- A robot's column turns slightly more than one full circle. This sliding piece lets it do so, then stops it.
- It slides in a straight track in the base, 54.4 mm wide and 24 deep, 75 mm each way from the middle. At each end it meets a soft buffer as wide as the track and 22 high.
- Heights are from the track's floor; sideways positions from its centreline, outward positive.
- A finger on the column pushes it from either side. The finger spans −41 to −1, with its underside at 29.
- Above the finger's tip the column's lug has its underside at 50.
- The column's skirt comes out to −31.
- A fixed plate covers the track from +9 outward, at height 24.
- Push: 33 kN, held.
- Greasy, dusty.
- 300 a year.

The piece must slide low, stand up into the finger's path and not tip out. So it gets a broad foot with a tooth on it, in one block of quenched and tempered 42CrMo4. It is sawn from bar, and three open cuts at one depth leave the tooth standing.

The foot is 48 mm long and 54 wide, with 0.2 mm of play each side. It is 23.7 mm high, 0.3 under the cover plate. The plate overlaps it by 18 mm and holds it down when the finger pushes high.

The tooth runs from −27 to +7, clear of skirt and plate. It overlaps the finger by 26 mm in mid-track, and by about 21 at the ends, where the finger has swung inward. It rises to 47, which gives 18 mm of overlap in height and leaves 3 mm under the lug.

It is 38 mm thick along the push. The force acts about 14 mm above the foot: 33 kN × 14 mm over 8.2 cm³ makes 56 MPa at the root.

The part in OpenSCAD (millimetres):

```openscad
// Stop dog.

$fn = 96;

DOG_FOOT = [48, 54, 24];
DOG_TOOTH = [38, 34];
DOG_HEIGHT = 47;
shoulder = DOG_FOOT[2] - 0.3;

module dog() {
    translate([-DOG_FOOT[0] / 2, -DOG_FOOT[1] / 2, 0])
        cube([DOG_FOOT[0], DOG_FOOT[1], shoulder]);
    translate([-DOG_TOOTH[0] / 2, -DOG_FOOT[1] / 2, 0])
        cube([DOG_TOOTH[0], DOG_TOOTH[1], DOG_HEIGHT]);
}

dog();
```
